- Carries the rotor of a 0.84 kW motor inside a conveyor drum and drives the first gear wheel.
- Positions in mm from the front bearing's gear-side face, toward the motor.
- Wheel: 58 teeth, module 0.8, 25° left hand, profile shift -0.4, axis 32.66 away, teeth at -43 to -31. Reduction 3.625 : 1.
- Front bearing 17 x 47 x 14 at 0 to 14, located both ways. It is put on over the gear end, already in its flange.
- Rotor core: bore 22, at 40 to 164, with end rings of 28 bore.
- Rear bearing 17 x 40 x 12 at 193 to 205, pressed forward by a spring washer.
- A standing shaft ends at 208.
- Torque 2.85 Nm at 2,815 rpm, both directions. The teeth push with 435 N sideways and 188 N along the shaft.
- Oil all round; 15,000 hours.
- 3,000 a year.

58 teeth at 3.625 : 1 call for a 16-tooth pinion. Its root is only 12.8 mm, too small to bore for a shaft, so the teeth are cut on the shaft.

- **Pinion:** 16.4 mm over the tips, so the 17 mm bearing slides over it. It is 16 mm long against the wheel's 12 mm.
- **Neck:** 12.5 mm, just under the root, gives the hob its run-out. It is the weakest section: (435 x 24 + 188 x 7) / 192 mm³ = 61 MPa, reversing each turn, which this steel endures.
- **Collar:** 24.5 mm between front bearing and core stops both, and passes inside the 28 mm end ring. A circlip holds the bearing's other side.
- **Core seat:** 22.03 mm, shrunk in without a key. At a friction of 0.1, the torque needs only 259 N / (0.1 x 8,430 mm²) = 0.3 MPa of pressure.
- **Rear:** a 21.5 mm shoulder meets the bearing.

20MnCr5 is turned and hobbed, then the pinion is case-hardened for wear and the seats are ground.

The model, in CadQuery:

```python
"""Rotor shaft.

z = 0 is the pinion's free end, 45 mm before the front bearing's gear-side face; z points toward the motor.
Names that end in _AT or _END, and the places in ROTOR_SHAFT, are distances from the drum's gear-end face, where that bearing face is at 160.
"""

from math import acos, atan, cos, degrees, pi, radians, sin, tan
import cadquery as cq

EDGE = 0.3  # broken edges
PRESSURE_ANGLE = 20
BACKLASH = 0.06


class Gear:
    def __init__(self, module, teeth, helix=0, shift=0):
        self.module = module
        self.teeth = teeth
        self.helix = helix  # positive for a right hand
        self.shift = shift

    @property
    def pitch_d(self):
        return self.module * self.teeth / cos(radians(self.helix))

    @property
    def tip_d(self):
        return self.pitch_d + 2 * self.module * (1 + self.shift)

    @property
    def root_d(self):
        return self.tip_d - 4.5 * self.module

    @property
    def lead(self):
        return pi * self.pitch_d / tan(radians(self.helix))


class Ring:
    def __init__(self, bore, d, width):
        self.bore = bore
        self.d = d
        self.width = width


class Circlip:
    def __init__(self, groove_d, slot, thick, back, lug, hole, gap):
        self.groove_d = groove_d
        self.slot = slot
        self.thick = thick
        self.back = back
        self.lug = lug
        self.hole = hole
        self.gap = gap


class Shaft:
    def __init__(self, at, steps, grooves, chamfer=0.5):
        self.at = at
        self.steps = steps  # (diameter, where it ends)
        self.grooves = grooves  # (diameter, where it starts, width)
        self.chamfer = chamfer

    def outline(self):
        """(diameter, z) from end to end; low steps are lead-in cones, high ones have a broken edge."""
        (first, _), (last, end) = self.steps[0], self.steps[-1]
        points = [(first - 2 * self.chamfer, self.at), (first, self.at + self.chamfer)]
        for (d, z), (after, _) in zip(self.steps, self.steps[1:]):
            rise = (after - d) / 2
            if abs(rise) < 3 * EDGE:
                points += [(d, z - max(rise, 0)), (after, z - min(rise, 0))]
            elif rise > 0:
                points += [(d, z), (after - 2 * EDGE, z), (after, z + EDGE)]
            else:
                points += [(d, z - EDGE), (d - 2 * EDGE, z), (after, z)]
        points += [(last, end - self.chamfer), (last - 2 * self.chamfer, end)]
        return [(d, z - self.at) for d, z in points]


def polar(radius, angle):
    return radius * cos(radians(angle)), radius * sin(radians(angle))


PINION_BEARING = Ring(17, 47, 14)
ROTOR_BEARING = Ring(17, 40, 12)
ROTOR_CLIP = Circlip(16.2, 1.1, 1, 2.3, 3.8, 1.7, 3.3)  # DIN 471
BEARING_FIT = 0.01
CORE_FIT = 0.03
RELIEF_W, RELIEF = 2, 0.4  # grinding reliefs: width, and how much under the seat
ROTOR_PINION = Gear(0.8, 16, 25, 0.4)
WHEEL_W = 20
PINION_FACE = 16
MIDDLE_WHEEL_AT = 103  # the middle of its face
INPUT_WHEEL_AT = MIDDLE_WHEEL_AT + WHEEL_W
HOUSING_AT = 46
HOUSING_H = 110
HOUSING_END = HOUSING_AT + HOUSING_H
FLANGE_SHOULDER = 4
STATOR, STATOR_AT, AIR_GAP = Ring(70, 122, 124), 200, 0.3
ROTOR = Ring(22, STATOR.bore - 2 * AIR_GAP, STATOR.width)
ROTOR_FRONT_AT, ROTOR_REAR_AT = HOUSING_END + FLANGE_SHOULDER, 353  # its bearings
ROTOR_FRONT_END, ROTOR_END = ROTOR_FRONT_AT + PINION_BEARING.width, ROTOR_REAR_AT + ROTOR_BEARING.width
ROTOR_SEAT, CORE_SEAT = ROTOR_BEARING.bore + BEARING_FIT, ROTOR.bore + CORE_FIT
CLIP_LAND = 3
ROTOR_SHOULDER_D = 21.5
ROTOR_COLLAR_D = 24.5
NECK_D, NECK_L, NECK_RAMP = 12.5, 20, 4  # the hob's run-out behind the rotor pinion
ROTOR_SHAFT = Shaft(
    INPUT_WHEEL_AT - PINION_FACE / 2,
    [(ROTOR_PINION.tip_d, ROTOR_FRONT_AT - CLIP_LAND), (ROTOR_SEAT, ROTOR_FRONT_END), (ROTOR_COLLAR_D, STATOR_AT),
     (CORE_SEAT, STATOR_AT + ROTOR.width), (ROTOR_SHOULDER_D, ROTOR_REAR_AT), (ROTOR_SEAT, ROTOR_END)],
    [(ROTOR_CLIP.groove_d, ROTOR_FRONT_AT - ROTOR_CLIP.slot, ROTOR_CLIP.slot), (ROTOR_BEARING.bore - RELIEF, ROTOR_FRONT_END - RELIEF_W, RELIEF_W),
     (ROTOR.bore - RELIEF, STATOR_AT, RELIEF_W), (ROTOR_BEARING.bore - RELIEF, ROTOR_REAR_AT, RELIEF_W)])
NECK = [(NECK_D, PINION_FACE), (NECK_D, PINION_FACE + NECK_L - NECK_RAMP), (ROTOR_PINION.tip_d, PINION_FACE + NECK_L)]


def revolved(points):
    """Half a section, from (diameter, z) corners, revolved about z."""
    return cq.Workplane("XZ").polyline([(d / 2, z) for d, z in points]).close().revolve(360, (0, 0), (0, 1))


def band(bore, d, z, width):
    return revolved([(bore, z), (d, z), (d, z + width), (bore, z + width)])


def toothed(gear, thinning):
    """The outline of involute teeth, one of them on +x."""
    root_r, tip_r = gear.root_d / 2, gear.tip_d / 2
    pressure = atan(tan(radians(PRESSURE_ANGLE)) / cos(radians(gear.helix)))
    base_r = gear.pitch_d / 2 * cos(pressure)
    at_base = (pi / 2 + 2 * gear.shift * tan(radians(PRESSURE_ANGLE))) / gear.teeth - thinning / gear.pitch_d + tan(pressure) - pressure
    radii = [base_r + (tip_r - base_r) * k / 4 for k in range(5)]
    flank = [(r, degrees(at_base - tan(acos(base_r / r)) + acos(base_r / r))) for r in radii]
    pitch, foot, top = 360 / gear.teeth, flank[0][1], flank[-1][1]
    outline = cq.Workplane("XY").moveTo(*polar(root_r, -foot))
    for middle in (k * pitch for k in range(gear.teeth)):
        outline = (
            outline.lineTo(*polar(base_r, middle - foot))
            .spline([polar(r, middle - half) for r, half in flank[1:]], includeCurrent=True)
            .threePointArc(polar(tip_r, middle), polar(tip_r, middle + top))
            .spline([polar(r, middle + half) for r, half in flank[-2::-1]], includeCurrent=True)
            .lineTo(*polar(root_r, middle + foot))
            .threePointArc(polar(root_r, middle + pitch / 2), polar(root_r, middle + pitch - foot))
        )
    return outline.close()


def teeth(gear, width):
    """A hobbed rim; a tooth stands on +x at the middle of its face."""
    twist = 360 * width / gear.lead
    return toothed(gear, BACKLASH).twistExtrude(width, twist).rotate((0, 0, 0), (0, 0, 1), -twist / 2)


def turned(shaft):
    outline = shaft.outline()
    blank = revolved([(0, 0), *outline, (0, outline[-1][1])])
    for d, at, width in shaft.grooves:
        blank = blank.cut(band(d, 2 * d, at - shaft.at, width))
    return blank


result = (
    turned(ROTOR_SHAFT)
    .cut(cq.Workplane("XY").circle(ROTOR_PINION.tip_d).extrude(PINION_FACE))
    .cut(revolved([(2 * NECK_D, PINION_FACE), *NECK]))
    .union(teeth(ROTOR_PINION, PINION_FACE))
)
```
